This piece passes the whole push of a lifting column into the platform above it.

Datum: the column's axis.

- Column head: flat, 260 mm diameter, with four M12 threads 20 mm deep at x = ±80, y = ±40 mm. The push comes up through a tube of about 240 mm diameter.
- Platform: two steel cross-beams, 80 mm wide, centred at y = ±110 mm, with undersides level. The piece stays on them for good.
- Screws go in from above, through a 220 x 120 mm opening.
- Channels on either side stand 442 mm apart in x.
- Column head and beams may be up to 30 mm apart.
- Push: 37 kN, at most 50 kN.
- Yearly need: 24.

The beams leave a gap of 140 mm over the column's middle, and the piece has to bridge it. If I take the whole 50 kN at mid-gap, the moment is 50 x 140 / 4 = 1750 N m. A plate 300 mm wide and 20 mm thick has a section modulus of 20,000 mm³, so it sees 88 MPa. S355 bears that with a wide margin and welds well to the beams.

The 300 mm width covers the 260 mm column head. Along y the plate is 270 mm long. It reaches 65 mm under each beam and stops 15 mm short of the beam's far side, which leaves room for a fillet weld.

Four 13.5 mm holes take the M12 screws. Their heads lie between the beams, within reach of the opening. The outline and holes are laser-cut in one go, and the faces stay as rolled.

The model, in build123d:

```python
"""Head plate."""

from build123d import *

COLUMN_TOP_BOLTS = (80, 40)
MID_BEAM_Y = 110
HEAD_PLATE = (300, 20)
CLEAR = {3: 3.4, 4: 4.5, 5: 5.5, 6: 6.6, 8: 9, 10: 11, 12: 13.5, 20: 22}  # ISO 273 medium


def corners(dx, dy, x=0, y=0):
    return [(x + i * dx, y + j * dy) for j in (-1, 1) for i in (-1, 1)]


def pierce(d, points):
    """Round holes in the open sketch."""
    with Locations(*points):
        Circle(d / 2, mode=Mode.SUBTRACT)


with BuildPart() as plate:
    with BuildSketch():
        RectangleRounded(HEAD_PLATE[0], 2 * MID_BEAM_Y + 50, 15)
        pierce(CLEAR[12], corners(*COLUMN_TOP_BOLTS))
    extrude(amount=HEAD_PLATE[1])

result = plate.part
```
